The face of a patrol robot's right pod holds a camera and two round sensors in place and lets a loudspeaker be heard, in rain, mud and under water. Measured outward from the pod's platform, forward from the axle and up from the face's middle, the camera's 100 mm hood has its front at 89 out and 154 forward, turned 32 degrees outward, is 24 mm deep and is screwed from behind by four M3 on an 82 mm circle round a 48 mm lens; two 30 mm sensors sit 93 below the middle, 77 and 114 out, turned 20 and 38 degrees outward and looking 24 degrees down, and the 62 × 42 mm speaker is centred at 82 out and 81 up. Two supports, with a front of 128 mm radius in plan about a point 39 out and 12 forward, swept about a cross line 28 behind the axle, take M3 screws 62 and 107 out, 129 above and below; 100 a year.

Three different viewing directions in one curved plate rule out a simple mould, and 100 a year wouldn't pay for a complex one. I sinter it in PA12, seal it and paint it.

The plate is 278 mm tall and 5 mm thick where it lies on its supports, and 10 mm over the raised middle. A 133 mm bezel grows out of it round the camera. The hood drops into a 100.5 mm bore on to a 4 mm seat, and the camera's screws clamp both from behind. The bezel is hollowed at the back, except under the grille, whose frame and bars need a sill to stand on.

Each sensor has a 36 mm boss with a 30.3 mm bore and a shallow 33 mm recess for its flange, and is glued in. The grille opening is 72 × 51 mm, with 2.5 mm bars across its inner part and two uprights. The mounting screws sit in 13 mm round scoops, which give the driver room on the sloping face.

The part in CadQuery (millimetres):

```python
"""Right mask.

x points outward from the robot's centre, and the platform's outer face is at x = 306; y points to the rear from the axle, and z up from the face's middle.
"""

from math import cos, radians, sin, sqrt
import cadquery as cq

POD_R = 204
CAP_TOP = 515
HEAD_AXIS_Y = 28
HEAD_ARC = (345, 40)
HEAD_X = (352, 440)
BROW_R = 128
MASK_R = 133
FACE_R = 138
MASK_H = 278
MASK_BACK = -36
FACE_H = 238
MASK_HEEL, MASK_CHAMFER = 433, 2  # its rear edges are blunt: square to the face from this x, and chamfered above and below
MASK_SCREW_X, MASK_SCREW_Z, MASK_SCOOP_D = (368, 413), 129, 13
CAMERA_YAW, CAMERA_AT = 32, (395, -154, 0)
BEZEL_D = 133
BEZEL_H = 12
HOOD_D = 100
HOOD_H = 24
LENS_D, HOOD_PCD, HOOD_SEAT_T = 48, 82, 4
GRILLE_LAND = 1.2  # a chamfer where the opening's upper outer corner would leave a feather edge
GRILLE_SILL = 14  # the bezel is hollow behind, but for this much under the grille
GRILLE_X, GRILLE_Z, GRILLE_CORNER, GRILLE_BAR, GRILLE_BARS = (358, 430), (58, 109), 12, 2.5, (73, 82.5, 92, 101.5)
SONAR_D, SONAR_Z, SONAR_DIP, SONARS = 30, -93, 24, ((383, 20), (420, 38))  # x and yaw of each; the outer seat takes a light sensor
CLEAR = {3: 3.4}  # ISO 273


def facing(point, way, rise=0):
    """The plane at a point whose z points that way, raised along it."""
    way = cq.Vector(*way).normalized()
    return cq.Plane(cq.Vector(*point) + way * rise, normal=way)


def polar(r, angle):
    return r * cos(radians(angle)), r * sin(radians(angle))


def leg(hypotenuse, side):
    return sqrt(hypotenuse**2 - side**2)


def block(x, y, z):
    """A box between the limits given for each axis."""
    size = [b - a for a, b in (x, y, z)]
    return cq.Workplane("XY").box(*size, centered=False).translate((x[0], y[0], z[0]))


def post(place, d, z0, z1):
    """A cylinder at a place, from z0 to z1 along its z."""
    return cq.Workplane(place).workplane(offset=z0).circle(d / 2).extrude(z1 - z0)


CAMERA = facing(CAMERA_AT, (*polar(1, CAMERA_YAW - 90), 0))


def on_head(radius, x, z):
    """The point of the head's face at x and z, and the way that it looks there."""
    rise = leg(radius, x - HEAD_ARC[0])
    r = HEAD_ARC[1] + rise
    return (x, HEAD_AXIS_Y - leg(r, z), z), (x - HEAD_ARC[0], -rise * leg(r, z) / r, rise * z / r)


def head(radius, x0, x1):
    """The head's round body, turned about its axis."""
    start, middle, end = [on_head(radius, x, 0)[0][:2] for x in (x0, (x0 + x1) / 2, x1)]
    return (
        cq.Workplane("XY")
        .moveTo(x0, HEAD_AXIS_Y)
        .lineTo(*start)
        .threePointArc(middle, end)
        .lineTo(x1, HEAD_AXIS_Y)
        .close()
        .revolve(360, (0, HEAD_AXIS_Y), (1, HEAD_AXIS_Y))
    )


def camera_ring(*points):
    """A profile of radii and heights, turned about the camera's axis."""
    ring = cq.Workplane("XZ").polyline(points).close().revolve(360, (0, 0), (0, 1))
    return cq.Workplane(obj=ring.val().moved(CAMERA.location))


MASK_SEATS = [facing(*on_head(BROW_R, x, s * MASK_SCREW_Z)) for s in (1, -1) for x in MASK_SCREW_X]
SONAR_PLACES = [
    facing(on_head(FACE_R, x, SONAR_Z)[0], (*polar(cos(radians(SONAR_DIP)), yaw - 90), -sin(radians(SONAR_DIP))), 1.5)
    for x, yaw in SONARS
]


def front_panel(x1, height, corner):
    return (
        cq.Workplane("XZ")
        .workplane(offset=-MASK_BACK)
        .center((HEAD_X[0] + x1) / 2, 0)
        .rect(x1 - HEAD_X[0], height)
        .extrude(POD_R)
        .edges("|Y")
        .fillet(corner)
    )


def sensor_mask(bars_to, uprights):
    """The face plate of the right pod: grille above, camera bezel, seats for two round sensors below."""
    wide = HEAD_X[0] - 4, HEAD_X[1] + 4
    (gx0, gx1), (gz0, gz1) = GRILLE_X, GRILLE_Z
    heel = [on_head(r, HEAD_ARC[0] + (MASK_HEEL - HEAD_ARC[0]) * r / BROW_R, 0)[0][:2] for r in (BROW_R - 1, FACE_R + 1)]

    opening = (
        cq.Workplane("XZ")
        .center((gx0 + gx1) / 2, (gz0 + gz1) / 2)
        .rect(gx1 - gx0, gz1 - gz0)
        .extrude(POD_R)
        .edges("|Y")
        .chamfer(GRILLE_CORNER)
    )
    bars = cq.Workplane("XZ").pushPoints([(bars_to / 2, z) for z in GRILLE_BARS]).rect(bars_to, GRILLE_BAR).extrude(POD_R)
    posts = cq.Workplane("XZ").pushPoints([(x, 0) for x in uprights]).rect(GRILLE_BAR + 1, MASK_H).extrude(POD_R)
    slots = opening.cut(bars).cut(posts)

    corner = on_head(FACE_R, gx1 - GRILLE_CORNER / 2, gz1 - GRILLE_CORNER / 2)[0]
    face = (
        head(FACE_R, *wide)
        .intersect(front_panel(HEAD_X[1] - 2, FACE_H, 26))
        .cut(opening)
        .edges(cq.selectors.NearestToPointSelector(corner))
        .chamfer(GRILLE_LAND)
    )
    heel_cut = (
        cq.Workplane("XY")
        .polyline([*heel, *[(x, 0) for x, y in reversed(heel)]])
        .close()
        .revolve(360, (0, HEAD_AXIS_Y), (1, HEAD_AXIS_Y))
    )
    bezel = camera_ring(
        (0, -HOOD_H), (BEZEL_D / 2, -HOOD_H), (BEZEL_D / 2, -BEZEL_H), (HOOD_D / 2 + 2, 0), (0, 0)
    ).intersect(block(wide, (-POD_R, 0), (-POD_R, POD_R)))

    mask = (
        head(MASK_R, *wide)
        .intersect(front_panel(HEAD_X[1] - 6, MASK_H, 14))
        .union(face)
        .cut(slots)
        .cut(heel_cut)
        .union(bezel)
        .cut(head(BROW_R, wide[0] - 1, wide[1] + 1))
    )
    back = mask.faces().sort(lambda f: f.Area())[-1]
    mask = back.edges().filter(lambda e: abs(e.positionAt(0.5).z) > MASK_H / 2 - 5).chamfer(MASK_CHAMFER)

    relief = camera_ring(
        (HOOD_D / 2 + 3, -2 * HOOD_H), (BEZEL_D / 2 - 3, -2 * HOOD_H), (BEZEL_D / 2 - 3, -BEZEL_H - 2), (HOOD_D / 2 + 3, -5)
    ).cut(block((0, CAP_TOP), (-POD_R, 0), (gz0 - GRILLE_SILL, POD_R)))
    mask = mask.cut(relief).union(post(CAMERA, HOOD_D + 6, -HOOD_H - HOOD_SEAT_T, -1))
    for place in SONAR_PLACES:
        mask = mask.union(post(place, SONAR_D + 6, -13, 0))

    hood_screws = (
        cq.Workplane(CAMERA)
        .workplane(offset=-HOOD_H - HOOD_SEAT_T)
        .polarArray(HOOD_PCD / 2, 45, 360, 4)
        .circle(CLEAR[3] / 2)
        .extrude(HOOD_SEAT_T)
    )
    mask = (
        mask.cut(post(CAMERA, HOOD_D + 0.5, -HOOD_H, 10))
        .cut(post(CAMERA, HOOD_D - 4, -HOOD_H - HOOD_SEAT_T - 20, -HOOD_H - HOOD_SEAT_T))
        .cut(post(CAMERA, LENS_D + 1, -HOOD_H - HOOD_SEAT_T, 0))
        .cut(hood_screws)
    )
    for place in SONAR_PLACES:
        mask = mask.cut(post(place, SONAR_D + 0.3, -20, 0)).cut(post(place, SONAR_D + 3, -1.5, 8))
    for seat in MASK_SEATS:
        mask = mask.cut(post(seat, CLEAR[3], -1, 12)).cut(post(seat, MASK_SCOOP_D, 3, 12))
    return mask


result = sensor_mask(400, (387, 399))
```
